Each wrist joint of a robot that works beside people needs a removable cover over its electronics, tight to IP54; that makes 9,000 a year. The housing is a 75 mm cylinder, cut off at 22° through a point on its axis 24 mm above the joint's centre and highest toward the port (0°), and a sponge gasket 3 mm thick and 3 mm wide lies along the cut's outer edge, to be pressed to 2 mm. Three posts with M3 threads end 45.1 mm above the centre, at radius 29 mm and 60°, 180° and 300°, and wires near the middle reach up to 53.5 mm.

People may touch it, so it is a smooth shell with rounded corners and a slightly domed top. ABS is tough, and at 9,000 a year a mould pays.

The crown lies at 58 mm. With a 2.2 mm wall, that clears the wires. The foot follows the 22° cut and stands 0.8 mm off the housing. A rebate 1.2 mm deep takes the rest of the gasket, so the screws pull it down to 2 mm and no further, because the cap then sits on its posts. A bead round the foot stands out 1.5 mm and leaves about 0.9 mm of wall outside the rebate.

The screws press on 2 mm floors over the posts. Their heads lie in notches 6.8 mm wide, open upward and toward the rim, so the mould needs no side cores for them. The notches have 3° of draft. The skirt also carries a raised panel and a rib.

CAD program (CadQuery, mm):

```python
"""Small cap."""

import math
import cadquery as cq

CLEAR = {3: 3.4}
DRAFT = 1.2
GASKET_SET = 2
CAP_GAP = 0.8
CAP_WALL, CAP_BEAD_H, CAP_BEAD_W, CAP_FLOOR, CAP_RECESS, CAP_RECESS_DRAFT, CAP_BOSS = 2.2, 3.2, 1.5, 2, 6.8, 3, 10
BOARD_GAP, BOARD_T = 14, 1.6  # above the bearing plate
LOWER_POST = 18
LONG_POST = 14
CAP_PADS = ((143, 20, 33), (178, 4, 44))  # raised panel and rib on a small cap's skirt: start angle, span, top
SKIN_STEPS = 12  # sections along each span of a skin

d, seat, slope = 75, 24, 22
crown, dome, taper, corner_w, corner_h, post_r = 58, 2, 1.3, 9, (10, 7), 29
posts = {60: LONG_POST, 180: LONG_POST, 300: LONG_POST}
plate_at, plate_t = 9, 2.5

cap_r = d / 2
plate_top = plate_at + plate_t + LOWER_POST - BOARD_GAP
board_top = plate_top + BOARD_GAP + BOARD_T


def tan(angle):
    return math.tan(math.radians(angle))


def polar(r, angle, z=0):
    return r * math.cos(math.radians(angle)), r * math.sin(math.radians(angle)), z


def ring_wire(r, z0, z1):
    """A ring of radius r seen from above, at z0 on its -x side and z1 on its +x side."""
    rise = (z1 - z0) / 2
    halves = [
        cq.Edge.makeEllipse(
            math.hypot(r, rise), r,
            cq.Vector(0, 0, (z0 + z1) / 2), cq.Vector(-rise, 0, r), cq.Vector(r, 0, rise),
            start, start + 180,
        )
        for start in (0, 180)
    ]
    return cq.Wire.assembleEdges(halves)


def between(span, t):
    """The ring at t along a span, which is drawn toward its middle rings."""
    while len(span) > 1:
        span = [tuple(p * (1 - t) + q * t for p, q in zip(a, b)) for a, b in zip(span, span[1:])]
    return span[0]


def skin(*spans):
    """A smooth body through rings. A ring is (its radius, z on one side, z on the other); a span runs from its first ring to its last, drawn toward those between."""
    lofts = [
        cq.Solid.makeLoft([ring_wire(*between(span, k / SKIN_STEPS)) for k in range(SKIN_STEPS + 1)])
        for span in spans
    ]
    faces = [face for loft in lofts for face in loft.Faces() if face.geomType() != "PLANE"]
    ends = [[face for face in loft.Faces() if face.geomType() == "PLANE"] for loft in (lofts[0], lofts[-1])]
    faces.append(min(ends[0], key=lambda face: face.Center().z))
    faces.append(max(ends[1], key=lambda face: face.Center().z))
    return cq.Workplane(obj=cq.Solid.makeSolid(cq.Shell.makeShell(faces)))


def rib(angle, z, inner, outer, width, height, draft=DRAFT):
    """A drafted rib with round ends, which points down and ends at z."""
    spread = 2 * height * tan(draft)
    return (
        cq.Workplane(cq.Plane(origin=(0, 0, z), xDir=polar(1, angle), normal=(0, 0, -1)))
        .workplane(offset=-height)
        .center((inner + outer) / 2, 0)
        .slot2D(outer - inner + spread, width + spread)
        .extrude(height, taper=draft)
    )


def cap_rim(r, up):
    """A ring parallel to the cap's sloping seat."""
    z = seat + CAP_GAP / math.cos(math.radians(slope)) + up
    return r, z - r * tan(slope), z + r * tan(slope)


def cap_spans(foot, wall):
    """Skirt, rounded corner and shallow dome, from the ring at the foot up."""
    def ring(r, z, drop=0):
        return r, z - drop * corner_h[0], z - drop * corner_h[1]

    edge, flat, top = cap_r - taper - wall, cap_r - taper - corner_w, crown - wall
    drop, flare = 1 - wall / corner_w, taper / 3
    waist, knee = ring(edge + 1.5 * flare, top - dome, 1.5 * drop), ring(edge + flare, top - dome, drop)
    brow = ring(flat, top - dome * flat / (2 * edge - flat))
    return [foot, waist, knee], [knee, ring(edge, top - dome), brow], [brow, ring(flat / 2, top), ring(2, top)]


def cap_outside():
    bead, foot = cap_rim(cap_r + CAP_BEAD_W - 0.1, CAP_BEAD_H - 1), cap_rim(cap_r, CAP_BEAD_H)
    body = skin(
        [cap_rim(cap_r + CAP_BEAD_W, 0), bead],
        [bead, cap_rim(cap_r + CAP_BEAD_W - 0.15, CAP_BEAD_H - 0.1), foot],
        *cap_spans(foot, 0),
    )
    angle = math.radians(slope)
    below = (
        cq.Workplane(cq.Plane(
            origin=(0, 0, seat),
            xDir=(math.cos(angle), 0, math.sin(angle)),
            normal=(-math.sin(angle), 0, math.cos(angle)),
        ))
        .workplane(offset=2)
        .rect(200, 200)
        .extrude(-60)
    )
    for start, span, top in CAP_PADS:
        pad = (
            cq.Workplane("XZ")
            .polyline([(cap_r - 2, 0), (cap_r + 0.75, 0), (cap_r + 0.75 - top * tan(1.4), top), (cap_r - 2, top + 1)])
            .close()
            .revolve(span, (0, 0), (0, 1))
            .rotate((0, 0, 0), (0, 0, 1), start)
            .cut(below)
        )
        body = body.union(pad, clean=False)
    for angle, post in posts.items():  # the screws sit in notches that are open toward the rim
        notch = rib(
            angle, board_top + post + CAP_FLOOR,
            post_r - CAP_RECESS / 2, cap_r + CAP_BOSS, CAP_RECESS, 16, CAP_RECESS_DRAFT,
        )
        body = body.cut(notch, clean=False)
    return body


def cap_inside():
    room = skin(*cap_spans(cap_rim(cap_r - CAP_WALL + 0.1, -1), CAP_WALL))
    for angle, post in posts.items():
        boss = rib(angle, board_top + post, post_r - CAP_BOSS / 2, cap_r + CAP_BOSS, CAP_BOSS, 20)
        room = room.cut(boss, clean=False)
    rebate = skin([
        cap_rim(cap_r + 0.6, -0.5),
        cap_rim(cap_r + 0.5, (GASKET_SET - CAP_GAP) / math.cos(math.radians(slope))),
    ])  # the gasket's rebate
    room = room.union(rebate, clean=False)
    for angle, post in posts.items():
        height = CAP_FLOOR + 0.5
        hole = cq.Solid.makeCone(
            CLEAR[3] / 2 + 0.1, CLEAR[3] / 2, height,
            pnt=cq.Vector(*polar(post_r, angle, board_top + post + CAP_FLOOR - height)),
        )
        room = room.union(cq.Workplane(obj=hole), clean=False)
    return room


result = cap_outside().cut(cap_inside(), clean=False)
```
